Two long links keep a robot's gripper level. Each link end turns on a pin that stands out from a cast boss on one side only.

Interfaces, measured from the boss's outer face:
- Boss: 35 mm bore, 45 mm long, with four M6 threads on a 48 mm circle in the outer face.
- Link eye: starts at 49 mm and is 50 mm wide.
- In the eye: a 35 mm lip seal, then two tapered roller bearings 30 x 55 x 17, from 61 to 95 mm.
- A slotted nut M25 x 1.5 with support ring and tab washer, 10.25 mm together, clamps the bearings. The cover leaves room up to 108.5 mm.
- Load: 4.5 kN across the pin at the eye's middle, both ways, shocks included.
- The pin must not turn.
- Four per robot, 600 a year.

The pin is a cantilever: the load acts 74 mm from the datum, 29 mm beyond the boss. There, at 35 mm diameter, bending is 4,500 x 29 / 4,209 = 31 MPa. Strength is no worry; the bearings and the seal set the diameters.

I turn it from 42CrMo4 bar, so that the seats and the nut's thread stand repeated refitting. The steps all fall one way: a 62 mm flange 7 mm thick, a 35 mm shank to 61 mm that also carries the seal's lip, a 30 mm bearing seat, then M25 x 1.5 to 107 mm, 1.5 mm short of the cover.

The shoulder at 61 mm is what the nut pulls the bearings against. A relief groove lets the thread run out under the last bearing's edge.

Four screws through the flange stop the pin from turning. A milled keyway along the thread holds the tab washer.

The model, in CadQuery:

```python
"""Link pin."""

import cadquery as cq

CLEAR = {3: 3.4, 4: 4.5, 5: 5.5, 6: 6.6, 8: 9, 10: 11, 12: 13.5, 16: 17.5}
LEAD_IN = 0.8
SLIP = 0.03
BOSS_T = 45
PIVOT_GAP = 4
PIN_D, PIN_FLANGE_D, PIN_FLANGE_T, PIN_PCD = 35, 62, 7, 48
LINK_BEARING = (30, 55, 17)
LINK_NUT = (25, 38, 7)
LIP_T = 12  # behind a bearing's cup: its seal, and 4 of room for its cage
RELIEF_W = 3
RELIEF_IN = 2.5
LOCKS = {25: dict(ring=(35, 2), washer=(32, 5, 23), keyway=5.556), 45: dict(ring=(55, 3), washer=(56, 6, 42.5), keyway=6.35)}


def step_up(d, start, end, lead=LEAD_IN):
    """A diameter from start to end, with a lead-in at its end."""
    return [(d / 2, start), (d / 2, end - lead), (d / 2 - lead, end)]


def flange_of(d, start, end):
    return [(d / 2 - LEAD_IN, start), (d / 2, start + LEAD_IN), (d / 2, end)]


def threaded_end(d, start, end):
    """A relief and a fine thread for a lock nut."""
    root = d / 2 - 1.2
    return [(root, start), (root, start + RELIEF_W), *step_up(d, start + RELIEF_W, end, 1)]


def keyway_of(d, profile):
    """For a tab washer, along a pin's thread: its width, its floor's distance from the axis, and the middle of its round end."""
    width = LOCKS[d]["keyway"]
    return width, LOCKS[d]["washer"][2] - d / 2 - 0.3, profile[-5][1] + width / 2 + 0.2


def keyway(d, profile):
    (width, floor, start), end = keyway_of(d, profile), profile[-1][1] + d
    return (
        cq.Workplane("YZ")
        .workplane(offset=floor)
        .center(0, (start + end) / 2)
        .slot2D(end - start + width, width, 90)
        .extrude(d / 2 + 1 - floor)
    )


PIN_SHOULDER = BOSS_T + PIVOT_GAP + LIP_T
PIN_NUT_Z = PIN_SHOULDER + 2 * LINK_BEARING[2]
PIN_L = PIN_NUT_Z + 12
LINK_PIN = [
    *flange_of(PIN_FLANGE_D, -PIN_FLANGE_T, 0),
    *step_up(PIN_D - SLIP, 0, PIN_SHOULDER),
    *step_up(LINK_BEARING[0], PIN_SHOULDER, PIN_NUT_Z - RELIEF_IN),
    *threaded_end(LINK_NUT[0], PIN_NUT_Z - RELIEF_IN, PIN_L),
]

holes = (
    cq.Workplane("XY")
    .workplane(offset=-PIN_FLANGE_T)
    .polarArray(PIN_PCD / 2, 45, 360, 4)
    .circle(CLEAR[6] / 2)
    .extrude(PIN_FLANGE_T)
)

pin = (
    cq.Workplane("XZ")
    .polyline([(0, -PIN_FLANGE_T), *LINK_PIN, (0, PIN_L)])
    .close()
    .revolve(360, (0, 0, 0), (0, 1, 0))
    .cut(keyway(LINK_NUT[0], LINK_PIN))
    .cut(holes)
)

result = pin
```
